Each arm of an 80 g quadcopter needs a holder that fixes its motor to a plywood plate and also serves as the foot it lands on. Heights run from the plate's top face, on the motor's axis. The plate is 2 mm thick with an 11.8 mm hole and a keyway 1.8 mm wide, reaching 6.9 mm from the axis. The motor is a smooth can, 8.5 mm across and 20 long, with its front face at 14.3 and a 3 mm boss there. A propeller hub turns from height 16 up.

Two 0.9 mm leads come in side by side opposite the keyway at height -8.4, and the ground is at -11. The motor pulls upward with 0.34 N, twists with 1.7 mN m and may reach about 70 °C. A landing adds 5 N upward. A pupil must fit the holder without tools. Yearly need: 12,000, from moulds that open straight.

At 70 °C a plain ABS would be near its limit, so I mould this in PC-ABS. The can goes in from below against a 1.2 mm lip, and thrust seats it harder. Six crush ribs at 8.45 mm in an 8.55 bore grip it high up, where the wall is unbroken. Two of them run on down the legs, close to 8.35 at the can's end, and finish in beads that snap behind it. These beads stand 0.27 mm in the way of the core pin, which draws downward, so their upper faces slope 45 degrees: at 10 they would be too flat to spring the legs aside, and the pin would tear them. The pin draws last, straight down, once the legs are out of the steel round them; until then they have no room to spring. At 45 degrees a hard pull can also bring the can out again, but in flight thrust pushes it the other way.

A flange rests on the plate, and two clips reach 0.45 mm under it. They have 0.55 mm of room to bend before they touch the can. Their catches slope only 10 degrees, so pull does not open them, and windows in the flange let the mould form them without side pieces. A 1.6 mm key takes the twist.

Below the plate the skirt continues as two legs to the ground, 5.3 mm past the can. A 1.7 mm slot in one leg pinches the two 0.9 mm leads.

The part in build123d (millimetres):

```python
"""Motor pod."""

import math
from build123d import *

PLY = 2  # the plate's thickness
LEAD_IN = 0.3
PAD_TOP = -9
PAD_HOLE = 11.8  # under the pod's flange
ROOT_R = 0.25
DRAFT = 1
MOTOR_LONG = 20
POD_R, POD_HIGH, POD_ROUND = 5.6, 15.5, 1.1
POD_MOUTH, POD_LIP = 6.2, 1.2
POD_BORE, POD_GRIP, CRUSH_RIB_R = 8.55, 8.45, 0.5  # six crush ribs without draft, sized on the core pin to 0.03
CRUSH_RIB_Z = 8  # they grip where the wall is closed, above the clips' slits
LEG_GRIP, LEG_GRIP_LONG = 8.35, 2  # two ribs run on down the legs, which spring on the can's end, hot or cold
POD_BEAD = 0.2  # on those two ribs: it snaps behind the can
POD_FOOT, POD_LEG = 11, (6, 4.6)  # the skirt runs on as two legs, which the craft lands on; wide at root and foot
LEAD_D, LEAD_BEND, LEAD_SLOT = 0.9, 2.7, 1.7  # a slot in the inner leg grips both leads
FLANGE_R, FLANGE_T = 7.6, 1.3
SKIRT_R, POD_KEY = PAD_HOLE / 2 - 0.1, (1.6, 6.7)  # key: width, reach
CLIP_WIDE, CLIP_SLIT, CLIP_IN, CLIP_OUT, CLIP_WINDOW = 1.8, 0.8, 4.8, 5.85, 6.45
CLIP_BARB, CLIP_HEAD = 0.5, 1.7
CLIP_ROOT = 6
CATCH_Z, CATCH_SLOPE = -PLY - 0.05, 10  # a barb's slope lets it latch on a thick sheet too, and is too flat to cam out
GUARD_WIDE, GUARD_OUT, GUARD_HIGH = 1.2, 6.1, 7
MOTOR_W = PAD_TOP + POD_HIGH - POD_LIP
LEAD_W = MOTOR_W - MOTOR_LONG - LEAD_BEND
ON_FLOOR = (Align.CENTER, Align.CENTER, Align.MIN)
HANGING = (Align.CENTER, Align.CENTER, Align.MAX)


def tan(degrees):
    return math.tan(math.radians(degrees))


def corners(sketch, *places):
    """The corners of a sketch that lie nearest to these places."""
    return [sketch.vertices().sort_by_distance((*p, 0))[0] for p in places]


def barb_tip(reach):
    """Height of the tip of a barb that reaches so far under a sheet of plywood."""
    return CATCH_Z - reach * tan(CATCH_SLOPE)


def tapered(top, bottom, wide_at_top, wide_at_bottom):
    """A trapezium about the upright axis."""
    return [(-wide_at_bottom / 2, bottom), (wide_at_bottom / 2, bottom), (wide_at_top / 2, top), (-wide_at_top / 2, top)]


def clip_slits():
    """The slits on both sides of a pod's two clips."""
    near, bottom = CLIP_WIDE / 2, CATCH_Z - CLIP_HEAD - 1
    lean = (CLIP_ROOT - bottom) * tan(0.6)
    with BuildPart() as slits:
        with BuildSketch(Plane.XZ):
            Polygon((near, CLIP_ROOT), (near - lean, bottom), (near + CLIP_SLIT + lean, bottom), (near + CLIP_SLIT, CLIP_ROOT), align=None)
            mirror(about=Plane.YZ)
        extrude(amount=CLIP_WINDOW, both=True)
    return slits.part


foot_r, top_r, lip_z = POD_R - FLANGE_T * tan(DRAFT), POD_R - POD_HIGH * tan(DRAFT), POD_HIGH - POD_LIP
mouth_r, toe_r = POD_BORE / 2 + (lip_z + POD_FOOT) * tan(0.6), SKIRT_R - POD_FOOT * tan(DRAFT)
gap, clip_end, tip_z = CLIP_WIDE / 2 + CLIP_SLIT, CATCH_Z - CLIP_HEAD, barb_tip(CLIP_BARB)
rear, rib_at, grip_at = lip_z - MOTOR_LONG, POD_GRIP / 2 + CRUSH_RIB_R, LEG_GRIP / 2 + CRUSH_RIB_R
bead_r, bead_z = LEG_GRIP / 2 - POD_BEAD, rear - POD_BEAD - 0.04  # a bead's tip, with a little play behind the can
slits = clip_slits()
with BuildPart() as pod:
    with BuildSketch(Plane.XZ) as section:
        Polygon((mouth_r + LEAD_IN, -POD_FOOT), (toe_r - LEAD_IN, -POD_FOOT), (toe_r, LEAD_IN - POD_FOOT), (SKIRT_R, 0), (FLANGE_R, 0), (FLANGE_R - 0.03, FLANGE_T),
                (foot_r, FLANGE_T), (top_r, POD_HIGH), (POD_MOUTH / 2, POD_HIGH), (POD_MOUTH / 2, lip_z), (POD_BORE / 2, lip_z),
                (mouth_r, LEAD_IN - POD_FOOT), align=None)
        fillet(corners(section, (top_r, POD_HIGH)), POD_ROUND)
        fillet(corners(section, (FLANGE_R, FLANGE_T), (foot_r, FLANGE_T)), 0.4)
        fillet(corners(section, (POD_BORE / 2, lip_z)), ROOT_R)
    revolve(axis=Axis.Z)
    with BuildSketch(Plane.YZ):  # below the pad two legs are left of the skirt
        Polygon(*tapered(-PLY, -POD_FOOT, 2 * FLANGE_R, 2 * FLANGE_R), align=None)
        Polygon(*tapered(-PLY, -POD_FOOT, *POD_LEG), align=None, mode=Mode.SUBTRACT)
    extrude(amount=FLANGE_R, both=True, mode=Mode.SUBTRACT)
    with BuildSketch(Plane.YZ):  # slot for the leads
        Polygon(*tapered(LEAD_W - PAD_TOP + LEAD_D / 2, -POD_FOOT, LEAD_SLOT, LEAD_SLOT + LEAD_IN), align=None)
    extrude(amount=-FLANGE_R, mode=Mode.SUBTRACT)
    with Locations((0, 0, CRUSH_RIB_Z)):  # crush ribs with pointed feet
        with PolarLocations(rib_at, 6):
            Cylinder(CRUSH_RIB_R, lip_z - CRUSH_RIB_Z, align=ON_FLOOR)
            Cone(0.15, CRUSH_RIB_R, 1, align=HANGING)
    with Locations((0, 0, rear)):  # two of them run on down the legs to their beads
        with PolarLocations(rib_at, 2):
            Cylinder(CRUSH_RIB_R, CRUSH_RIB_Z - rear, align=ON_FLOOR)
        with PolarLocations(grip_at, 2):
            Cone(CRUSH_RIB_R, CRUSH_RIB_R - 0.1, LEG_GRIP_LONG, align=ON_FLOOR)
    with BuildSketch(Plane.XZ):  # beads, at 45 degrees above, so that the core pin springs the legs aside as it draws
        Polygon((bead_r, bead_z), (bead_r + 0.4, bead_z - 1.5), (bead_r + 1, bead_z - 1.5), (bead_r + 1, bead_z + 0.5), (bead_r + 0.5, bead_z + 0.5), align=None)
        mirror(about=Plane.YZ)
    extrude(amount=0.15, both=True)  # narrow, to pass along the ribs' grooves in the pin
    with Locations((SKIRT_R - 0.5, 0, 0)):  # key against the motor's torque
        Box(POD_KEY[1] - SKIRT_R + 0.5, POD_KEY[0], PLY, align=(Align.MIN, Align.CENTER, Align.MAX))
    # Ribs that guard the clips
    with BuildSketch(Plane.XY.offset(FLANGE_T / 2)):
        with GridLocations(2 * gap + GUARD_WIDE, 2 * GUARD_OUT - 1.8, 2, 2):
            Rectangle(GUARD_WIDE, 1.8)
    extrude(amount=GUARD_HIGH - FLANGE_T / 2, taper=0.6)
    # Two clips, each hanging in a window of wall and flange
    with Locations((0, 0, CLIP_ROOT)):
        Box(CLIP_WIDE + CLIP_SLIT, 2 * CLIP_WINDOW, CLIP_ROOT + PLY, align=HANGING, mode=Mode.SUBTRACT)
    with BuildSketch(Plane.YZ):
        Polygon((CLIP_IN + 0.2, clip_end), (CLIP_OUT, clip_end), (CLIP_OUT + CLIP_BARB, tip_z - 0.3), (CLIP_OUT + CLIP_BARB, tip_z), (CLIP_OUT + 0.04, CATCH_Z),
                (CLIP_OUT - 0.05, CLIP_ROOT), (CLIP_IN + 0.3, GUARD_HIGH), (CLIP_IN - 0.1, CLIP_ROOT), (CLIP_IN, CATCH_Z), align=None)
        mirror(about=Plane.YZ)
    extrude(amount=CLIP_WIDE / 2, both=True)
    add(slits, mode=Mode.SUBTRACT)

result = pod.part
```
